- Keeps a spilt drink out of a small electronics box whose lid is opened for service.
- Datum: the box's middle, at its rim. The rim is 72 × 92 mm outside, with 4 mm corners and a 2.5 mm wall.
- Four screw bosses, 9 mm across, at (-36, -24), (-36, 39), (36, -30) and (36, 39). In each a brass insert, 4 mm across, stands 1.0 mm above the rim, and the lid comes down on it.
- The lid is flat plastic, 3 mm thick, held by four M3 thumb screws.
- Needed: 50 a year.

The lid stops 1.0 mm above the rim, so the gap is fixed and only the foam's thickness is free. I take 1.5 mm closed-cell foam. It is squeezed by a third, enough to take up unevenness, and the inserts keep anyone from crushing it further.

At roughly 50 kPa, the 900 mm² or so over the wall and bosses push back with 45 N, or 11 N for each screw. Fingers can do that, and a 3 mm lid bears it.

The outline follows the rim and its bosses. The strip is 3.5 mm wide, 1 mm more than the wall, so a small shift still leaves the wall covered. Four 4 mm holes slip over the inserts and hold it in place without glue, so it can be replaced.

It is laser-cut from sheet. A cutting die would not pay for 50 a year.

CAD program (build123d, mm):

```python
"""Lid gasket. Closed-cell foam between the box's rim and the lid, located on the four inserts."""

from build123d import *

CUT = Mode.SUBTRACT
INSERT_D = {2.5: 3.5, 3: 4}
BOX_W = 72
BOX_L = 92
BOX_CORNER = 4
LID_BOSS_D = 9
GASKET_T = 1.5
GASKET_W = 3.5
LID_SCREWS = [(-BOX_W / 2, -24), (-BOX_W / 2, 39), (BOX_W / 2, -30), (BOX_W / 2, 39)]  # the odd one keys the lid


def box_outline():
    with BuildSketch() as sketch:
        RectangleRounded(BOX_W, BOX_L, BOX_CORNER)
        with Locations(*LID_SCREWS):
            Circle(LID_BOSS_D / 2)
    return sketch.sketch


def gasket_outline():
    with BuildSketch() as sketch:
        add(box_outline())
        RectangleRounded(BOX_W - 2 * GASKET_W, BOX_L - 2 * GASKET_W, BOX_CORNER / 2, mode=CUT)
        with Locations(*LID_SCREWS):
            Circle(LID_BOSS_D / 2)
            Circle(INSERT_D[3] / 2, mode=CUT)
    return sketch.sketch


with BuildPart() as gasket:
    extrude(gasket_outline(), GASKET_T)

result = gasket.part
```
